This shaft carries the armature of a 24 V barrier motor and, on its upper end, the worm: 1,520 rpm both ways, up to 2 N m, with 710 N along the shaft and about 280 N across it at the worm, 83 mm above the datum. The datum is the upper face of the front bearing (17 mm bore, 12 wide), which takes the thrust. Above it come a 17 mm lip seal at 5–12 mm, the worm (15 mm bore) at 49–101 mm with a 5 mm cross pin at 57, and a 12 mm bush at 104–116 mm. Below it are the laminated core (20 mm bore) at 41–81 mm, the commutator (16 mm) at 95–122 mm, the rear bearing (12 mm) at 124–134 mm, and an encoder disc (8 mm) down to 140 mm. We make 3,000 a year.

The pieces must go on from both ends, so the shaft is thickest in the middle, a 22 mm collar between front bearing and core, and steps down each way. The collar stops both of them. A circlip groove above the front bearing completes its hold against the thrust.

The seal's track is 16.8 mm, 0.2 under the bearing's seat, so the bearing passes without scratching it. The next step, to 14.98 mm, is the shoulder meant to set the worm's place. Its 0.4 mm lead-in, which the seal's lip needs on its way down, ends its face at 16 mm diameter. The worm as drawn has a 0.5 mm bore chamfer, so its face only begins there, and the two meet only at an edge. So, before either is made, the worm's designer is asked for a chamfer of 0.2 mm at this end, which gives a ring of contact 0.3 mm wide, and the shaft's inner corner is kept under 0.2 mm to clear it. The tip runs on into the bush: held by the front bearing alone, the shaft would bend by roughly 0.2 mm at the worm, nearly half of it because the thrust acts 20 mm off the axis.

Core, commutator and disc are pressed on knurls, which spares those seats the grinding. The bearing, seal, worm and bush seats are ground between centres. For this each end has a centre hole, 60° with a 2 mm pilot. Its mouth is 4.25 mm wide, which leaves a wall of 1.5 mm even at the end of the 8 mm tail, where the lead-in narrows it to 7.2.

C45 bar suits this, since it can be induction-hardened just where it is needed, from the seal's track to the tip, and stay soft under the core.

The part in build123d (millimetres):

```python
"""Motor shaft. Z points up, toward the worm; the datum, the front bearing's upper face, is at z = -4."""

import math
from build123d import *

BUSH_BORE = 12
BUSH_LENGTH = 12
BUSH_Z = 100
B6203 = (17, 40, 12)
B6201 = (12, 32, 10)
MOTOR_SEAL = (17, 30, 7)
SEAL_RELIEF = 0.2
BEARING_PRESS, TAIL_PRESS = 0.012, 0.008  # interference as drawn: the seats are ground to k5, +0.001 to +0.009, and the bearings' bores are up to 0.008 under size; the outer rings have standing loads, and slide into H7 seats
WORM_BORE = 15
WORM_HUB_D = 28
WORM_FOOT = 45
WORM_PIN_Z = 53
WORM_PIN_D = 5
FRONT_BEARING_Z = -4
MOTOR_SEAL_Z = 0.7
ARMATURE_GROOVE_D, ARMATURE_GROOVE_WIDTH = 16.2, 1.1  # DIN 471
BELL_BOSS_TOP = -128
REAR_BEARING_Z = BELL_BOSS_TOP - B6201[2]  # it stays on the shaft, and its outer ring floats on the wave washer
CORE_BORE = 20
CORE_PRESS = 0.06
CORE_TOP = -45
COMMUTATOR_BORE = 16
COMMUTATOR_PRESS = 0.08
COMMUTATOR_TOP = -99
DISC_BORE = 8
DISC_Z = -144.1
CENTRE_D, CENTRE_MOUTH, CENTRE_DEPTH = 2, 4.25, 4  # a 60-degree centre hole in each end, for grinding


def level(z):
    return Plane.XY.offset(z)


def outline(points, plane=Plane.XY):
    """A face through points (u, v); a third number rounds that corner."""
    with BuildSketch(plane) as sketch:
        with BuildLine():
            FilletPolyline(*[p[:2] for p in points], radius=[p[2] if len(p) > 2 else 0 for p in points], close=True)
        make_face()
    return sketch.sketch


def section(points):
    """The half section (radius, z) of a round piece."""
    return outline(points, Plane.XZ)


ARMATURE_SHOULDER, ARMATURE_TAIL = FRONT_BEARING_Z - B6203[2], DISC_Z + 0.3
ARMATURE_SEATS = [  # diameter, and where it ends, from the tip down; core, commutator and disc sit on knurls; the inner corner at the worm's foot stays under 0.2, to clear the worm's chamfer
    (BUSH_BORE - 0.04, BUSH_Z - 1), (WORM_BORE - 0.02, WORM_FOOT), (MOTOR_SEAL[0] - SEAL_RELIEF, MOTOR_SEAL_Z - 1), (B6203[0] + BEARING_PRESS, ARMATURE_SHOULDER), (22, CORE_TOP),
    (CORE_BORE + CORE_PRESS, COMMUTATOR_TOP), (COMMUTATOR_BORE + COMMUTATOR_PRESS, BELL_BOSS_TOP), (B6201[0] + TAIL_PRESS, REAR_BEARING_Z), (DISC_BORE, ARMATURE_TAIL),
]
ARMATURE_TIP, ARMATURE_JOURNALS = BUSH_Z + BUSH_LENGTH - 0.5, (0, 1, 2, 3, 7)  # the ground seats: of bush, worm, seal and the two bearings


def motor_shaft_profile(stock=0):
    """Its outside from the tip down, each seat with a lead-in, and stock on those that are ground."""
    points, top = [], ARMATURE_TIP
    sizes = [0, *[d for d, _ in ARMATURE_SEATS], 0]
    radii = [d / 2 + stock * (k - 1 in ARMATURE_JOURNALS) for k, d in enumerate(sizes)]
    for k, (d, end) in enumerate(ARMATURE_SEATS, 1):
        for z, way in ((top, -1), (end, 1)):
            step = d - sizes[k + way]
            lead = step / 2 if step < 1.7 else 0.4
            corner = [(max(d / 2 - lead, radii[k + way]), z), (radii[k], z + way * 0.8)] if lead > 0 else [(radii[k], z)]
            points += corner[::-way]
        top = end
    return [p for p, q in zip(points, [None, *points]) if q is None or math.dist(p, q) > 1e-6]


def centre_hole(end, way):
    """Half the outline of a centre hole, from its mouth to the drill's point; way is 1 if it goes up from this end, -1 if down."""
    pilot, mouth, lean = CENTRE_D / 2, CENTRE_MOUTH / 2, math.tan(math.radians(30))
    return [(mouth, end), (pilot, end + way * (mouth - pilot) / lean), (pilot, end + way * CENTRE_DEPTH), (0, end + way * (CENTRE_DEPTH + pilot * lean))]


with BuildPart() as shaft:
    revolve(section([*centre_hole(ARMATURE_TIP, -1)[::-1], *motor_shaft_profile(), *centre_hole(ARMATURE_TAIL, 1)]), Axis.Z)
    with BuildSketch(level(FRONT_BEARING_Z)):
        Circle(B6203[0])
        Circle(ARMATURE_GROOVE_D / 2, mode=Mode.SUBTRACT)
    extrude(amount=ARMATURE_GROOVE_WIDTH, mode=Mode.SUBTRACT)
    with Locations(Location((0, 0, WORM_PIN_Z), (0, 90, 0))):
        Cylinder(WORM_PIN_D / 2, WORM_HUB_D, mode=Mode.SUBTRACT)

result = shaft.part
```
